This is the dry lower chassis of a 13 kg robotic mower, hosed down and made 20,000 times a year. Measured from the ground under the rear axle (x rearward, z up), it carries a lid on a 4 mm foam cord at z 152; drive units on x 0, z 114.7, faces y ±160, screws 70×30; caster swivels at (−358,±129), with 608 bearings between z 98 and 126; guide rods, 8 mm, at (−155,±58) and (−100,±34) from z 101; a 625 lead-screw bearing at x −119, z 119.5; and an 82 mm bellows round x −185, above a cutter guard that rises to z 97. It also takes an 88×128×77 battery from below at x 71, a handle, pulled up with 130 N at x 160, on (84,±108) and (112,±108), z 45, charging studs at (−418,±27), a 19×13 switch at y −88, z 96 in the tail, and boards on (−67,0),(−67,±62),(36,0),(36,±54), z 146, and (−332,±30),(−288,±30),(−310,±102), z 124. A hatch with a gasket shuts the battery in, screwed on at (35,±74), (71,±74), (107,±74), (19,0) and (123,0), z 45. Bump sensors stand on (−260,±125) and (−240,±125), z 142.5, lift sensors on (42,±122) and (62,±122), z 121.5, and a membrane vent snaps into a 5 mm hole at (−15,60), z 45.

One moulding has to locate wheels, casters and cutter to each other and keep water out, so I mould it in PP-GF30: stiff, cheap and indifferent to wet. Walls are 3 mm.

The floor has two levels. A deck at z 98 clears the raised guard by 1 mm, and a sump down to z 45 takes drives and battery. Ribs 7 mm high stiffen the deck.

The cord lies in a groove 2.7 mm deep, which squeezes it by a third. The battery pocket opens downward, so the lid stays shut when the battery is changed. Its roof has one opening, 14 × 24 mm, for the battery's lead.

Bearings sit on eight crush ribs, 0.2 mm tight, because a moulded bore alone is too uncertain. One rod socket is oblong by 0.6 mm each way across the mower, so the cutter's bushings needn't match the tub's span exactly.

Side walls lean 1.5° for release. Only the two drive seats and the switch hole need slides.

CAD program (build123d, mm):

```python
"""Tub."""

import math
from build123d import *

WALL = 3
COVE = WALL / 2
MID_COVE = 1.2
ROOT = 0.7
SCREWS = {2.2: (1.8, 2.6, 5), 2.9: (2.4, 3.4, 6.5), 3.5: (2.9, 4, 7.5), 4.2: (3.5, 4.6, 9)}  # pilot, clearance, boss
HATCH_COLLAR = 7.5
AXLE_Z = 114.7
WHEEL_Y = 225
SEAT_Y, SEAT_BORE, SEAT_SCREWS = 160, 48, (70, 30)
TUB = ((-440, 50), (-372, 146), (128, 146))
TUB_R, TUB_DRAFT, SUMP_Z, DECK_Z, RIM_Z, SUMP_X, FLANGE = 30, 1.5, 45, 98, 152, -54, 21
FLOOR_Z = DECK_Z + WALL
LID_Z = RIM_Z + WALL
CORD_SEAT = 2.7
CORD_OUT = 4.5
LID_SCREWS = ((-454, 0), (-417.5, 106), (-335, 160), (-245, 160), (-155, 160), (-62, 160), (62, 160), (129, 147), (142, 60))
MOUNTS = ((-290, 122), (52, 122))
WELL_DEPTH = 22
BUMP_AT = (-250, 125)
SENSOR_HEIGHT = 8.8
SENSOR_AIR = 0.7
SENSOR_SCREW = 10
WELL_Z = LID_Z - WELL_DEPTH - 2
BUMP_SENSOR_Z, LIFT_SENSOR_Z = (z - SENSOR_AIR - SENSOR_HEIGHT for z in (RIM_Z, WELL_Z))
BATTERY_X = 71
CELL_PITCH = 20
POCKET = (87, 127)
POCKET_Z = 128
CASE_TOP = 122.8
HATCH_SIDE, HATCH_END_SCREWS = 52, ((35, 74), (71, 74), (107, 74))
HATCH_SCREWS = (*HATCH_END_SCREWS, (BATTERY_X - HATCH_SIDE, 0), (BATTERY_X + HATCH_SIDE, 0))
HANDLE_SCREWS = ((84, 108), (112, 108))
MAIN_BOARD_Z = 146
MAIN_BOARD_SCREWS = ((-67, 0), (-67, 62), (36, 0), (36, 54))
FRONT_BOARD_Z = 124
FRONT_BOARD_SCREWS = ((-332, 30), (-288, 30), (-310, 102))
CONTACT_X = -418
CONTACT_Y = 27
STUD_Z = DECK_Z + 6
STUD_SEAT = 1.15
SWITCH_Y = -88
SWITCH_Z = 96
VENT_AT = (-15, 60)
CASTER_X = -358
CASTER_Y = 129
TOWER_Z = 126
CUTTER_X = -185
COLLAR_D = 82
COLLAR_Z = 110
GUIDE_RODS = (-155, 58)
BRIDGE_POSTS = (-100, 34)
BRIDGE_Z = 191
ROD_D = 8
ROD_SEAT = 3
ROD_FLOAT = 0.6
SCREW_X = -119
PEDESTAL_Z = 126.5
SCREW_BEARINGS = (PEDESTAL_Z - 7, BRIDGE_Z - 5)


def tan(degrees):
    return math.tan(math.radians(degrees))


def both(points):
    """Places on one side and their mirror images."""
    return [(x, s * y) for x, y in points for s in ((-1, 1) if y else (1,))]


def corners(length, width, x=0, y=0):
    return [(x + i * length / 2, y + j * width / 2) for i in (-1, 1) for j in (-1, 1)]


def circle(radius, count, start=0):
    return [(radius * math.cos(a), radius * math.sin(a)) for a in (math.radians(start + 360 * k / count) for k in range(count))]


def closed(half):
    """A clockwise outline from its +Y half, nose first."""
    return [*half, *((x, -y) for x, y, *_ in reversed(half) if y)]


def side_view(profile):
    """A polygon in the XZ plane; a third number in a point is the radius of that corner."""
    with BuildSketch(Plane.XZ) as s:
        Polygon(*(point[:2] for point in profile), align=None)
        for x, z, radius in (point for point in profile if any(point[2:])):
            fillet(s.vertices().sort_by_distance((x, z))[0], radius)
    return s.sketch


def turned(*profile):
    """A solid of revolution about Z through (radius, height) points."""
    with BuildPart() as p:
        revolve(side_view(profile), Axis.Z)
    return p.part


def peg(d, z0, z1, draft=0.0):
    """A round post or hole, d across at z0, that narrows toward z1 by the draft."""
    return turned((0, z0), (d / 2, z0), (d / 2 - abs(z1 - z0) * tan(draft), z1), (0, z1))


def rooted(d, tip, floor, draft):
    """A post, d across at its tip, that runs into the floor under it with a radius."""
    foot = d / 2 + (tip - floor) * tan(draft)
    return turned((0, floor - 1), (foot + 2, floor - 1), (foot + 2, floor), (foot, floor, MID_COVE), (d / 2, tip), (0, tip))


def boss(size, root, tip):
    return peg(SCREWS[size][2], tip, root, -0.7)


def pilot(size, mouth, floor):
    return peg(SCREWS[size][0], mouth, floor, 0.7)


def rounded(outline, radius, grow, z):
    """A clockwise polygon with round corners, grown outward, as a face at height z."""
    points = []
    for a, b, c in zip(outline[-1:] + outline[:-1], outline, outline[1:] + outline[:1]):
        m, n = ((Vector(q) - Vector(p)).normalized().rotate(Axis.Z, 90) for p, q in ((a, b), (b, c)))
        points.append(Vector(*b, z) + (m + n) * (grow / (1 + m.dot(n))))
    face = Face(Wire.make_polygon(points))
    return face.fillet_2d(radius + grow, face.vertices()) if radius else face


def slab(outline, radius, z0, z1, grow=0.0, draft=0.0):
    """A rounded polygon, grown by `grow` at z0, that narrows toward z1 by the draft."""
    foot = rounded(list(outline), radius, grow, z0)
    if not draft:
        return Solid.extrude(foot, (0, 0, z1 - z0))
    head = rounded(list(outline), radius, grow - abs(z1 - z0) * tan(draft), z1)
    return Solid.make_loft([foot.outer_wire(), head.outer_wire()], ruled=True)


def rectangle(length, width, x=0, y=0):
    return [(x - length / 2, y + width / 2), (x + length / 2, y + width / 2), (x + length / 2, y - width / 2), (x - length / 2, y - width / 2)]


def pad(length, width, radius, z0, z1, draft=0.0, at=(0, 0)):
    return slab(rectangle(length, width, *at), radius, z0, z1, 0, draft)


def rib(a, b, root, tip, thickness=1.8):
    way = Vector(b) - Vector(a)
    place = Location((Vector(a) + Vector(b)) / 2, math.degrees(math.atan2(way.Y, way.X)))
    return place * pad(way.length, thickness, 0, root, tip, 0.6)


def across(profile, half):
    """A side view (x, z) drawn out across the mower."""
    with BuildPart() as p:
        extrude(side_view(profile), half, both=True)
    return p.part


def softened(solid, end, radius):
    """The solid with the edges of its foot (end 0) or its head (end -1) rounded."""
    return solid.fillet(radius, solid.edges().group_by(Axis.Z)[end])


def bearing_seat(d, mouth, floor):
    """The room for a bearing or bush in a moulding: eight crush ribs with a lead-in hold it 0.2 tight."""
    r, lead_in = d / 2, mouth + math.copysign(0.6, floor - mouth)
    with BuildPart() as p:
        add(peg(d + 0.2, floor, mouth, -0.6))
        with PolarLocations(0, 8):
            add(across([(r + 0.3, mouth), (r - 0.1, lead_in), (r - 0.1, floor), (r + 1, floor), (r + 1, mouth)], 0.75), mode=Mode.SUBTRACT)
    return p.part


def axle(side, y=WHEEL_Y):
    """Z points outward along the rear axle, Y up."""
    return Location(Plane((0, side * y, AXLE_Z), x_dir=(-side, 0, 0), z_dir=(0, side, 0)))


def tub_body(inset):
    """The tub's outside or, with an inset, its room: a flat deck over the cutter and a sump for drives and battery."""
    foot = SUMP_Z + inset
    with BuildPart() as p:
        add(slab(closed(TUB), TUB_R, foot, RIM_Z + 1 if inset else RIM_Z - WALL, WALL - inset - (RIM_Z - foot) * tan(TUB_DRAFT), -TUB_DRAFT))
        add(across([(-480, DECK_Z + inset), (SUMP_X + inset, DECK_Z + inset, COVE + inset), (SUMP_X + inset + 3, 10), (-480, 10)], 200), mode=Mode.SUBTRACT)
        fillet(p.edges().group_by(Axis.Z)[0] + p.edges().sort_by_distance((TUB[0][0], 0, DECK_Z))[:1], 5 - inset)
    return p.part


def rim_band(outer, inner, z0, z1):
    return slab(closed(TUB), TUB_R, z0, z1, outer) - slab(closed(TUB), TUB_R, z0, z1, inner)


def seat_bosses():
    with BuildPart() as p:
        for x, y in corners(*SEAT_SCREWS):
            add(Pos(x, y) * boss(4.2, -13.5, 0))
            add(rib((x * 0.7, y * 0.7), (x, y), -13.5, -1, 2.2))
    return p.part


def beside(place):
    """The two screws of a sensor."""
    return [(place[0] + s * SENSOR_SCREW, place[1]) for s in (-1, 1)]


def hollow_post(top, floor):
    """A post for a 2.9 screw on the tub's floor, and the core that hollows it from below."""
    return rooted(7, top, floor, 2), [peg(3.4, top - 13, floor - WALL, -2), pilot(2.9, top, top - 10.5)]


def rod_socket(place, z0, z1):
    """One guide rod floats in sockets that are oblong across the mower, so the cutter's bushes need not match the tub's span."""
    return pad(ROD_D + 0.1, ROD_D + 0.1 + 2 * ROD_FLOAT, ROD_D / 2, z0, z1) if place == RODS[0] else peg(ROD_D + 0.1, z0, z1)


RODS = both([GUIDE_RODS, BRIDGE_POSTS])
SWITCH_X = TUB[-1][0] + WALL - (RIM_Z - SWITCH_Z) * tan(TUB_DRAFT)
SWITCH_HOLE = (19.2, SWITCH_Z - 6.45, SWITCH_Z + 6.55)  # the 19 x 13 panel cut-out of rocker switches

with BuildPart() as p:
    add(tub_body(0))
    add(slab(closed(TUB), TUB_R, RIM_Z - 2 * WALL, RIM_Z, FLANGE))
    fillet(p.edges(Select.NEW), COVE)
    add([axle(side, SEAT_Y) * peg(56, 0, -13.5, -0.6) for side in (-1, 1)])
    fillet(p.edges(Select.NEW), MID_COVE)
    add([axle(side, SEAT_Y) * seat_bosses() for side in (-1, 1)])
    add(tub_body(WALL), mode=Mode.SUBTRACT)
    add([rim_band(CORD_OUT + 2.7, CORD_OUT - 2.7, RIM_Z - CORD_SEAT, RIM_Z), rim_band(FLANGE - 1.8, CORD_OUT + 4.4, RIM_Z - WALL, RIM_Z)], mode=Mode.SUBTRACT)
    with Locations(both(LID_SCREWS)):
        add([boss(4.2, RIM_Z - 4, RIM_Z - 16), peg(8.6, RIM_Z - 4, RIM_Z)])
        add(pilot(4.2, RIM_Z, RIM_Z - 13.5), mode=Mode.SUBTRACT)
    for side in (-1, 1):
        add(axle(side, SEAT_Y) * turned((0, 0), (26.7, 0), (26.7, -1.5), (SEAT_BORE / 2, -1.5), (SEAT_BORE / 2 - 0.2, -18), (0, -18)), mode=Mode.SUBTRACT)
        add([axle(side, SEAT_Y) * Pos(q) * pilot(4.2, 0, -11.5) for q in corners(*SEAT_SCREWS)], mode=Mode.SUBTRACT)

    # Battery pocket, open from below
    add(softened(slab(rectangle(*POCKET, BATTERY_X), 4, POCKET_Z + WALL, SUMP_Z + 1, WALL, -0.8), -1, COVE + WALL))
    fillet(p.edges(Select.NEW), COVE)
    add(softened(slab(rectangle(*POCKET, BATTERY_X), 4, POCKET_Z, SUMP_Z - 1, 0, -0.8), -1, COVE), mode=Mode.SUBTRACT)
    add([rib((BATTERY_X - 45, y), (BATTERY_X + 45, y), POCKET_Z + 1, CASE_TOP, 2.2) for y in (-2 * CELL_PITCH, 2 * CELL_PITCH)])
    add(Pos(BATTERY_X + 22, 0) * pad(14, 24, 5, POCKET_Z - 1, POCKET_Z + 4), mode=Mode.SUBTRACT)
    with Locations(both(HATCH_END_SCREWS) + both(HANDLE_SCREWS)):
        add(boss(4.2, SUMP_Z + 1, SUMP_Z + 15))
    with Locations([(BATTERY_X + s * (HATCH_SIDE - 1.25), 0) for s in (-1, 1)]):  # the bosses of the long sides join the pocket's wall
        add(pad(10.5, 8.5, 1, SUMP_Z + 15, SUMP_Z + WALL, -0.7))
    add(Pos(BATTERY_X + HATCH_SIDE, 0) * peg(HATCH_COLLAR + 0.5, SUMP_Z, SUMP_Z + WALL, -3))
    with Locations(both(HATCH_SCREWS) + both(HANDLE_SCREWS)):
        add(pilot(4.2, SUMP_Z, SUMP_Z + 12.5), mode=Mode.SUBTRACT)
    add(pad(10, SWITCH_HOLE[0], 0, *SWITCH_HOLE[1:], 0, (SWITCH_X, SWITCH_Y)), mode=Mode.SUBTRACT)
    add(Pos(VENT_AT) * peg(5, SUMP_Z, SUMP_Z + WALL), mode=Mode.SUBTRACT)

    # Ribs of the deck
    add([rib(Vector(CUTTER_X, 0) + Vector(a), Vector(CUTTER_X, 0) + Vector(b), FLOOR_Z - 1, FLOOR_Z + 7, 2.2)
         for a, b in zip(circle(54, 8, 90), circle(145.5, 8, 90)) if a[0] < 1])
    add([rib((x, -145.4), (x, 145.4), FLOOR_Z - 1, FLOOR_Z + 7, 2.2) for x in (-82, CASTER_X)])
    add([rib((SUMP_X + 5, y), (BATTERY_X - 45, y), SUMP_Z + 2, SUMP_Z + 14, 2.2) for y in (-35, 35)])

    # Cutter collar, seats of the rods, pedestal of the lead screw
    with Locations((CUTTER_X, 0)):
        add(turned((0, FLOOR_Z - 1), (COLLAR_D / 2 + 2, FLOOR_Z - 1), (COLLAR_D / 2 + 2, FLOOR_Z), (COLLAR_D / 2, FLOOR_Z, ROOT), (COLLAR_D / 2 - 0.1, COLLAR_Z), (0, COLLAR_Z)))
        add(peg(COLLAR_D - 5.6, COLLAR_Z, DECK_Z, -0.6), mode=Mode.SUBTRACT)
    add([Pos(at) * (peg(12.6, FLOOR_Z, FLOOR_Z + ROD_SEAT) - rod_socket(at, FLOOR_Z, FLOOR_Z + ROD_SEAT)) for at in RODS])
    with Locations(RODS[1:]):
        add(peg(4.5, DECK_Z, FLOOR_Z), mode=Mode.SUBTRACT)
    with Locations((SCREW_X, 0)):
        add(rooted(21.5, PEDESTAL_Z, FLOOR_Z, 1))
        add([softened(peg(16, SCREW_BEARINGS[0] - 3.5, DECK_Z, -1), -1, COVE), bearing_seat(16, PEDESTAL_Z, SCREW_BEARINGS[0]), peg(12, SCREW_BEARINGS[0] - 1, PEDESTAL_Z)], mode=Mode.SUBTRACT)

    # Caster towers: two 608 bearings each
    with Locations(both([(CASTER_X, CASTER_Y)])):
        add(rooted(27, TOWER_Z, FLOOR_Z, 0.6))
        add([bearing_seat(22, DECK_Z, DECK_Z + 7), peg(19.4, DECK_Z, TOWER_Z, -0.6), bearing_seat(22, TOWER_Z, TOWER_Z - 7)], mode=Mode.SUBTRACT)

    # Posts of the boards and sensors; charging studs
    for places, top, floor in ((MAIN_BOARD_SCREWS[:2], MAIN_BOARD_Z, FLOOR_Z), (beside(BUMP_AT), BUMP_SENSOR_Z, FLOOR_Z), (beside(MOUNTS[1]), LIFT_SENSOR_Z, SUMP_Z + WALL)):
        post, core = hollow_post(top, floor)
        with Locations(both(places)):
            add(post)
            add(core, mode=Mode.SUBTRACT)
    with Locations(both(MAIN_BOARD_SCREWS[2:])):
        add(boss(2.9, POCKET_Z + 1, MAIN_BOARD_Z))
        add(pilot(2.9, MAIN_BOARD_Z, POCKET_Z + WALL), mode=Mode.SUBTRACT)
    with Locations(both(FRONT_BOARD_SCREWS)):
        add(boss(2.9, FLOOR_Z - 1, FRONT_BOARD_Z))
        add(pilot(2.9, FRONT_BOARD_Z, FLOOR_Z), mode=Mode.SUBTRACT)
    with Locations(both([(CONTACT_X, CONTACT_Y)])):
        add([pad(22, 2, 0, DECK_Z + 1, DECK_Z - 2, 0, (-3, y)) for y in (-12.3, 12.3)])
        add(peg(10, STUD_Z - 0.3, FLOOR_Z - 1, -1))
        add([peg(5, DECK_Z, STUD_Z), peg(8.8, DECK_Z, DECK_Z + STUD_SEAT)], mode=Mode.SUBTRACT)

result = p.part
```
